Right half of a pneumatic clamp's head; 3,000 a year. Positions are (ahead, above) the shaft axis; depths run from the joint with the left half.

- Shaft bush: 32 mm, flange 38 × 2 mm from depth 12.5; O-ring 28 × 2 outside it.
- Crank: sweeps radius 45.5, depth 12.4.
- Rollers: 34 mm, depth 19.7, from (-56.5, 37) to (30.3, 37).
- Track: -66 to 39 ahead, 54 to 61.5 above, depth 19.7; M4 threads at 11 and -61, depth 15. Pushes up with 30 kN.
- Cylinder end from -120, centred 37 above: flange 46 × 84 × 10, tongue 30 × 53 × 16, 5 mm cross pins at (-102, 18) and (-102, 56). Two M6 screw heads, 10 mm wide and 6 mm high, stand on the flange at (-110, 2) and (-110, 72), depth 17.5.
- Stop: 18 mm spool, 12 mm neck from 51 to 60, 37 above.
- Sensor slot: half-width 7.2, -120 to -29.5; strip tip seats 68 above, up to 9 ahead.
- Bracket, 25 below: M8 at -81 and -49, 8 mm dowel at -60, depth 15.
- Arm: swings past from depth 28, opening to 135°.
- Side bracket, depth 27, only for a side without an arm or for openings to 90°: M10 at (-85, 62), (-85, 2); 8 mm dowels at (-75, 76), (-70, 1).

The track's 30 kN sets the material. It lifts a ledge whose root I estimate at 390 MPa, still to be tested, so the shell is a 7075 forging in T6. The root has a 3 mm radius, and a raised pad from shaft to track leaves a 7 mm wall beside the track.

The die forms the outside, with 3° draft on its rim, and a 13.5 mm deep hollow for the crank. The joint face, bearing seat, track pocket and mounting faces are milled from stock left on the forging.

Five M6 screws in counterbores join the halves; one stands ahead of the locked roller, close to the load. Two 6 mm dowels, 165 mm apart, align them. The front one has a round hole. The rear one enters a 7 × 6.02 mm slot pointing at the front one, so it sets only the angle and the spacing may vary.

The stop's neck lies in a 9 mm end wall, which holds it without screws.

CAD program (CadQuery, mm):

```python
"""Right shell."""

from math import asin, atan2, cos, degrees, radians, sin, sqrt
import cadquery as cq

BODY_W, BODY_H, BODY_L = 54, 100, 135
SHAFT_Y, SHAFT_Z = 255, 25
ROD_OFFSET = 37  # from the shaft up to the piston rod
ROD_Z = SHAFT_Z + ROD_OFFSET
TOP_Z = ROD_Z + BODY_H / 2
LEAD = 0.5  # lead-in chamfer of bores and shaft ends
G14 = 13.157  # ISO 228 G1/4
TAP_DRILL = {3: 2.5, 4: 3.3, 5: 4.2, 6: 5, 8: 6.8, 10: 8.5, G14: 11.8}
CLEAR = {3: 3.4, 4: 4.5, 5: 5.5, 6: 6.6, 8: 9, 10: 10.5}
CRANK_R, LINK_L = 30, 40  # the link is long enough that, fully open, it stays well out of line with the crank
OVER_CENTRE = 0.4  # the rod pin stops this far past dead centre, so the clamp holds without air
OPENING = 135
SHUT_ANGLE = degrees(asin((ROD_OFFSET - LINK_L) / CRANK_R))


def crank_pin_at(opening):
    angle = radians(SHUT_ANGLE + opening)
    return CRANK_R * cos(angle), CRANK_R * sin(angle)


def rod_pin_at(opening):
    """How far the rod pin stands ahead of the shaft."""
    ahead, above = crank_pin_at(opening)
    return ahead - sqrt(max(LINK_L**2 - (ROD_OFFSET - above) ** 2, 0))


PIN_SHUT = round(rod_pin_at(0) + OVER_CENTRE, 2)
PIN_OPEN = round(rod_pin_at(OPENING), 2)
FLANGE_W = 46
FLANGE_H = 84
FLANGE_T = 10
TONGUE_W = 30
TONGUE_L = 16
CROSS_PIN_D = 5
CROSS_PIN_SPACING = 38
CROSS_PIN_AT = FLANGE_T + TONGUE_L / 2
ROLLER_D = 34
ROLLER_PLAY = 0.05
TRACK_T = 7.5
TRACK_FROM = -66
TRACK_TO = 39
TRACK_X, TRACK_SCREW_AT, TRACK_SINK_D, TRACK_TAIL_AT, TRACK_TAIL_SINK_D = 15, 11, 11, -61, 9.4
BUSH_D = 32
BUSH_L = 11
BUSH_FLANGE_T = 2
BUSH_AT = 12.5
BUSH_SEAT_D, SHAFT_SEAL_D, SHAFT_SEAL_TO, SHAFT_EXIT_D = 38.5, 31.2, 26, 28.5
HEAD_BASE, HEAD_TOP, HEAD_END, HEAD_BACK = BODY_L - SHAFT_Y, TOP_Z - SHAFT_Z, 62, 76
STEP_FROM, STEP_TO, BACK_TO, PAD_TO = -18, 3, 25, -65
NOSE_TOP = 61.5  # the back falls to this at the head's end
SHELL_T, PAD_T, SHELL_EDGE_R, SHELL_DRAFT = 25.5, BODY_W / 2, 3, 3
LOCK_PAD = [(-21, -21, 20), (15, -21, 20), (46, 25, 10), (46, 59, 5), (22, 68, 5), (-4, 68, 5), (-21, 10, 20)]  # thickens the wall from the shaft to the track
SLOT_W, SLOT_TO, SLOT_FLOOR = 14.4, -29.5, 48
EDGE_STOCK, FACE_STOCK, PARTING_STOCK = 3, 1.5, 1  # of the forging
CAVITY_DEPTH, CAVITY_DRAFT, CAVITY_R = 13.5, 5, 2.5
CAVITY = [(-99, 54.5, 6), (-99, 12, 6), (-76, 12, 8), (-61, -3, 6), (-27, -3, 6), (-9, -20, 18), (48.5, -22, 19), (48.5, 54.5, 6)]
TRACK_FLOOR, LEDGE_R = 20, 3  # the ledge over the track carries 30 kN at the holding torque, so its root is rounded
TRACK_FACE = ROD_OFFSET + ROLLER_D / 2
TRACK_SINK_AT = HEAD_BACK - 1  # the countersink has its full size here, under the drafted back
SHELL_SCREWS = [(-92, -15), (-35, -15), (52, -15.5), (53, 55), (-23, 77)]
SHELL_SINK_D = 11
SHELL_SCREW_SEAT = 18.5
DOWELS = [(55, 10), (-108, -16)]
DOWEL_D = 6
DOWEL_DEPTH = 11
DOWEL_SLOT_L, DOWEL_SLOT_W = 7, 6.02  # in the right shell the rear dowel enters a slot that points at the front one, and only sets the angle
DOWEL_LINE = degrees(atan2(DOWELS[0][1] - DOWELS[1][1], DOWELS[0][0] - DOWELS[1][0]))
CROSS_PINS = [(HEAD_BASE + CROSS_PIN_AT, ROD_OFFSET + s * CROSS_PIN_SPACING / 2) for s in (-1, 1)]
FRONT_X, FRONT_SCREWS, FRONT_DOWEL = 15, (-81, -49), -60  # bracket under the head: this half has two of its four M8, on 30 x 32, and one of its two 8 H7
FRONT_THREAD, FRONT_DEPTH, SIDE_THREAD, SIDE_DEPTH = 14, 17, 11.5, 13.8  # all blind
SIDE_SCREWS, SIDE_DOWELS = [(-85, 62), (-85, 2)], [(-75, 76), (-70, 1)]
MOUNT_DOWEL_D, MOUNT_DOWEL_DEPTH = 8, 9
STOP_FACE = 48
STOP_D = 18
STOP_HEAD = 3
STOP_NECK_D = 12
STOP_WALL = 9
STRIP_SEAT, STRIP_SEAT_FROM, STRIP_SEAT_TO = 68, 3.5, 9  # the tip of the carrier strip springs up against this ceiling
STOP_SEAT, STOP_SIDES = STOP_FACE + STOP_HEAD, (ROD_OFFSET - STOP_D / 2 - 4.5, ROD_OFFSET + STOP_D / 2 + 4.5)
POCKETS = {
    "flange": (HEAD_BASE - 12, HEAD_BASE + FLANGE_T + 0.3, ROD_OFFSET - FLANGE_H / 2 - 0.3, ROD_OFFSET + FLANGE_H / 2 + 0.3, 5.5, FLANGE_W / 2 + 0.3),
    "upper screw head": (HEAD_BASE - 12, HEAD_BASE + 20, ROD_OFFSET + 28, ROD_OFFSET + FLANGE_H / 2 + 0.3, 5.5, FLANGE_W / 2 + 0.3),
    "lower screw head": (HEAD_BASE - 12, HEAD_BASE + 20, ROD_OFFSET - FLANGE_H / 2 - 0.3, ROD_OFFSET - 28, 5.5, FLANGE_W / 2 + 0.3),
    "tongue": (HEAD_BASE - 12, HEAD_BASE + 27.5, ROD_OFFSET - 31, ROD_OFFSET + 31, 5.5, TONGUE_W / 2 + 0.05),
    "sensor slot": (HEAD_BASE - 12, SLOT_TO, SLOT_FLOOR, HEAD_TOP + 7, 5.5, SLOT_W / 2),
    "roller way": (PIN_OPEN - ROLLER_D / 2 - 2, PIN_SHUT + ROLLER_D / 2 + 0.5, TRACK_FACE - ROLLER_D - ROLLER_PLAY, TRACK_FACE + 0.3, ROLLER_D / 2, TRACK_FLOOR),
    "track": (TRACK_FROM - 4.5, TRACK_TO + 4.5, TRACK_FACE - LEDGE_R - 0.5, TRACK_FACE + TRACK_T, 4.5, TRACK_FLOOR),
    "switch tunnel": (SLOT_TO - 6, STRIP_SEAT_FROM, TRACK_FACE + 4, STRIP_SEAT + 2.5, 3.4, SLOT_W / 2),
    "strip seat": (STRIP_SEAT_FROM - 4, STRIP_SEAT_TO + 4, TRACK_FACE + 4, STRIP_SEAT, 3.4, SLOT_W / 2),
    "inner stop seat": (STOP_SEAT - 10, STOP_SEAT, *STOP_SIDES, 4.5, STOP_D / 2 + LEDGE_R),
    "outer stop seat": (STOP_SEAT + STOP_WALL, STOP_SEAT + STOP_WALL + 10, *STOP_SIDES, 4.5, STOP_D / 2 + LEDGE_R),
}
ROUNDED_POCKETS = ("track", "inner stop seat", "outer stop seat")  # in the path of the toggle's force; their floors have the ledge's radius


def outline(corners, z=0):
    """A sketch at height z through the corners (x, y, radius), anticlockwise."""
    shape = cq.Sketch().polygon([c[:2] for c in corners + corners[:1]])
    for x, y, radius in corners:
        shape = shape.reset().vertices(cq.selectors.NearestToPointSelector((x, y, 0))).fillet(radius)
    return cq.Workplane("XY", origin=(0, 0, z)).placeSketch(shape.reset())


def box_corners(x0, x1, y0, y1, radius):
    return [(x0, y0, radius), (x1, y0, radius), (x1, y1, radius), (x0, y1, radius)]


def turned(*profile):
    """A solid of revolution about z through (diameter, z)."""
    return cq.Workplane("XZ").polyline([(d / 2, z) for d, z in profile]).close().revolve(360, (0, 0), (0, 1))


def hole(*steps, lead=LEAD):
    """The room of a stepped hole (diameter, depth) below z = 0, with a chamfered mouth."""
    profile, top = [(0, 0), (steps[0][0] + 2 * lead, 0)], lead
    for diameter, depth in steps:
        profile += [(diameter, -top), (diameter, -depth)]
        top = depth
    return turned(*profile, (0, -top))


def tapped(size, thread, depth):
    return hole((size, thread), (TAP_DRILL[size], depth), lead=0.3)


def drilled(body, room, normal, *points):
    """The body with this hole at each point, in a face with this normal."""
    for point in points:
        body = body.cut(room.val().moved(cq.Location(cq.Plane(origin=point, normal=normal))))
    return body


def forging_skin():
    """The outside of the right shell as forged, with stock on its flat faces."""
    rear, top, bottom = HEAD_BASE - EDGE_STOCK, HEAD_TOP + EDGE_STOCK, -SHAFT_Z - EDGE_STOCK
    brow = STEP_FROM - EDGE_STOCK * (STEP_TO - STEP_FROM) / (HEAD_TOP - HEAD_BACK)
    rim = [(rear, bottom, 6), (HEAD_END, bottom, 12), (HEAD_END, NOSE_TOP, 8), (BACK_TO, HEAD_BACK, 8), (STEP_TO, HEAD_BACK, 8), (brow, top, 6), (rear, top, 6)]
    pad = box_corners(rear - 0.5, PAD_TO + 1.5, bottom - 0.5, top + 0.5, 4)
    return (
        outline(rim, -PARTING_STOCK)
        .extrude(PARTING_STOCK + SHELL_T, taper=SHELL_DRAFT)
        .faces(">Z")
        .edges()
        .fillet(SHELL_EDGE_R)
        .union(outline(pad, -PARTING_STOCK).extrude(PARTING_STOCK + PAD_T + FACE_STOCK, taper=SHELL_DRAFT))
        .union(outline(LOCK_PAD, SHELL_T).extrude(PAD_T + FACE_STOCK - SHELL_T, taper=5 * SHELL_DRAFT))
        .faces(">Z")
        .edges()
        .fillet(FACE_STOCK - 0.1)
    )


def forging_room():
    """The hollow for the linkage."""
    room = outline(CAVITY, -PARTING_STOCK).extrude(PARTING_STOCK + CAVITY_DEPTH, taper=CAVITY_DRAFT)
    return room.faces(">Z").edges().fillet(CAVITY_R)


def pocket(name):
    *sides, depth = POCKETS[name]
    room = outline(box_corners(*sides)).extrude(depth)
    if name in ROUNDED_POCKETS:
        room = room.faces(">Z").edges().fillet(LEDGE_R)
    return room


def shell(dowels):
    """What both shells share, with reamed holes for these dowels."""
    flange_seat = BUSH_AT + BUSH_FLANGE_T
    machined = cq.Workplane("XY", origin=(HEAD_BASE, -SHAFT_Z, 0)).box(
        HEAD_END + 1 - HEAD_BASE, HEAD_TOP + SHAFT_Z, PAD_T, centered=False
    )
    half = forging_skin().cut(forging_room()).intersect(machined)
    for name in POCKETS:
        half = half.cut(pocket(name))
    half = half.cut(cq.Workplane("XY").circle(BUSH_SEAT_D / 2).extrude(flange_seat))
    bush_bore = hole((BUSH_D, BUSH_L - BUSH_FLANGE_T + 0.1), (SHAFT_SEAL_D, SHAFT_SEAL_TO - flange_seat), (SHAFT_EXIT_D, PAD_T))
    half = drilled(half, bush_bore, (0, 0, -1), (0, 0, flange_seat))
    half = half.cut(
        cq.Workplane("YZ", origin=(STOP_SEAT + STOP_WALL / 2, ROD_OFFSET, 0))
        .circle(STOP_NECK_D / 2)
        .extrude(STOP_WALL / 2 + 1, both=True)
    )
    half = drilled(half, hole((CROSS_PIN_D, PAD_T)), (0, 0, 1), *[(*at, PAD_T) for at in CROSS_PINS])
    dowel_hole = hole((DOWEL_D, DOWEL_DEPTH), (DOWEL_D - 0.2, DOWEL_DEPTH + 1))
    half = drilled(half, dowel_hole, (0, 0, -1), *[(*at, 0) for at in dowels])
    track_hole = hole((CLEAR[4], HEAD_BACK - TRACK_FACE), lead=(TRACK_SINK_D - CLEAR[4]) / 2 + 1)
    half = drilled(half, track_hole, (0, 1, 0), (TRACK_SCREW_AT, TRACK_SINK_AT + 1, TRACK_X))
    tail_hole = hole((CLEAR[4], HEAD_TOP - TRACK_FACE - TRACK_T + 1), lead=(TRACK_TAIL_SINK_D - CLEAR[4]) / 2)
    half = drilled(half, tail_hole, (0, 1, 0), (TRACK_TAIL_AT, HEAD_TOP, TRACK_X))
    half = drilled(half, tapped(8, FRONT_THREAD, FRONT_DEPTH), (0, -1, 0), *[(x, -SHAFT_Z, FRONT_X) for x in FRONT_SCREWS])
    half = drilled(half, tapped(10, SIDE_THREAD, SIDE_DEPTH), (0, 0, 1), *[(*at, PAD_T) for at in SIDE_SCREWS])
    mount_hole = hole((MOUNT_DOWEL_D, MOUNT_DOWEL_DEPTH), (MOUNT_DOWEL_D - 0.2, MOUNT_DOWEL_DEPTH + 1))
    half = drilled(half, mount_hole, (0, -1, 0), (FRONT_DOWEL, -SHAFT_Z, FRONT_X))
    return drilled(half, mount_hole, (0, 0, 1), *[(*at, PAD_T) for at in SIDE_DOWELS])


def dowel_slot():
    return cq.Workplane("XY").moveTo(*DOWELS[1]).slot2D(DOWEL_SLOT_L, DOWEL_SLOT_W, DOWEL_LINE)


slot_x, slot_y = DOWELS[1]
slot_mouth = cq.selectors.BoxSelector(
    (slot_x - DOWEL_SLOT_L, slot_y - DOWEL_SLOT_L, -0.1),
    (slot_x + DOWEL_SLOT_L, slot_y + DOWEL_SLOT_L, 0.1),
    boundingbox=True,
)

right = shell(DOWELS[:1]).cut(dowel_slot().extrude(DOWEL_DEPTH))
right = right.edges(slot_mouth).chamfer(LEAD)
right = (
    right.copyWorkplane(cq.Workplane("XY", origin=(0, 0, PAD_T)))
    .pushPoints(SHELL_SCREWS)
    .cboreHole(CLEAR[6], SHELL_SINK_D, PAD_T - SHELL_SCREW_SEAT)
)

result = right
```
